A robot's shin is two upright aluminium plates, 8 mm thick and 66 mm wide, with 94 mm between their inner faces. When the robot turns its trunk, up to 60 N m twists the leg about its length. The plates then try to turn against each other about a cross axis.

Design the piece that stops this. One goes in 80 mm above the ankle axis and one 330 mm higher, so we need 80 a year. The shin is 500 mm long from ankle axis to knee axis, and neither joint keeps the plates from turning against each other. So the two pieces share 60 / 0.102 × 0.5 = 294 N m about the cross axis, about 147 N m each.

At the upper place, the front cover and a moving rod behind leave 40 mm front to back. Plastic covers in front and behind are drawn together by 3.5 mm screws that pass through this piece, 30 mm to each side of the middle.

The load is torsion about the cross axis, so I want a thick closed section between the plates rather than a flat rib. The block is 94 mm long, 30 mm deep and 44 mm high. A 20 mm bore along it removes 24% of the metal but only about 11% of the torsional stiffness, because the core does little work.

The joints matter as much as the section. Each end has four M5 threads, spaced 19 × 32 mm, and two 4 mm dowels 32 mm apart. Screws alone could slip under a reversing twist; the dowels hold the angle. At 7 kN a screw and a friction of 0.15, the four screws, 18.6 mm from the middle, hold about 78 N m of the 147. The other 69 N m puts 2.2 kN on each dowel, or about 170 MPa of shear, which a plain steel pin carries. The pattern leaves 3 mm of metal outside the threads.

Two 3.8 mm cross holes let the covers' screws through. The piece is milled from 6061 in three set-ups. At this number a casting would not repay its pattern, and the ends would have to be milled square anyway.

The model, in FreeCAD:

```python
"""Shin brace. A thick tube that keeps the two shin plates from turning against each other, and so stiffens the shin in torsion."""

import FreeCAD as App
import Part
from FreeCAD import Vector

PLUS_X = Vector(1, 0, 0)
MINUS_X = Vector(-1, 0, 0)
REAR = Vector(0, 1, 0)


def both(size, middle=0):
    return middle - size, middle + size


PITCH = {2: 0.4, 2.5: 0.45, 3: 0.5, 4: 0.7, 5: 0.8, 6: 1, 10: 1.5}
TIGHT = -0.03
PLATE_X = 47
POST_X = 30
BRACE_T = 30
BRACE_H = 44
BRACE_BORE = 20
BRACE_SCREW = (9.5, 16)


def bore(places, d, depth, lead=0):
    """Plain holes, with a lead-in chamfer if they fit something."""
    holes = []
    for point, face in places:
        holes.append(Part.makeCylinder(d / 2, depth, point, face * -1))
        if lead:
            holes.append(Part.makeCone(d / 2 + lead, d / 2, lead, point, face * -1))
    return holes


def tap(places, size, depth):
    """Blind threads, with the core hole three pitches deeper."""
    return bore(places, size, depth) + bore(places, size - PITCH[size], depth + 3 * PITCH[size])


def dowel_holes(places, d, depth, lead=0.3, point=0.3):
    """Blind holes that grip a dowel; they end in the drill's point."""
    holes = bore(places, d + TIGHT, depth, lead)
    for start, face in places:
        holes.append(Part.makeCone(d / 2 - 0.1, 0, point * (d - 0.2), start - face * depth, face * -1))
    return holes


def rib_posts(thickness):
    return [(Vector(x, thickness / 2, 0), REAR) for x in both(POST_X)]


def brace_holes(side, x, dowels=False):
    """Four screws in each end of a brace, or the two dowels between them."""
    face = PLUS_X if side > 0 else MINUS_X
    ys = (0,) if dowels else both(BRACE_SCREW[0])
    return [(Vector(side * x, y, z), face) for y in ys for z in both(BRACE_SCREW[1])]


part = Part.makeBox(2 * PLATE_X, BRACE_T, BRACE_H, Vector(-PLATE_X, -BRACE_T / 2, -BRACE_H / 2))
holes = bore([(Vector(PLATE_X, 0, 0), PLUS_X)], BRACE_BORE, 2 * PLATE_X)
holes += bore(rib_posts(BRACE_T), 3.8, BRACE_T)
for side in (1, -1):
    holes += tap(brace_holes(side, PLATE_X), 5, 11)
    holes += dowel_holes(brace_holes(side, PLATE_X, True), 4, 7)

result = part.cut(holes).removeSplitter()
Part.show(result)
```
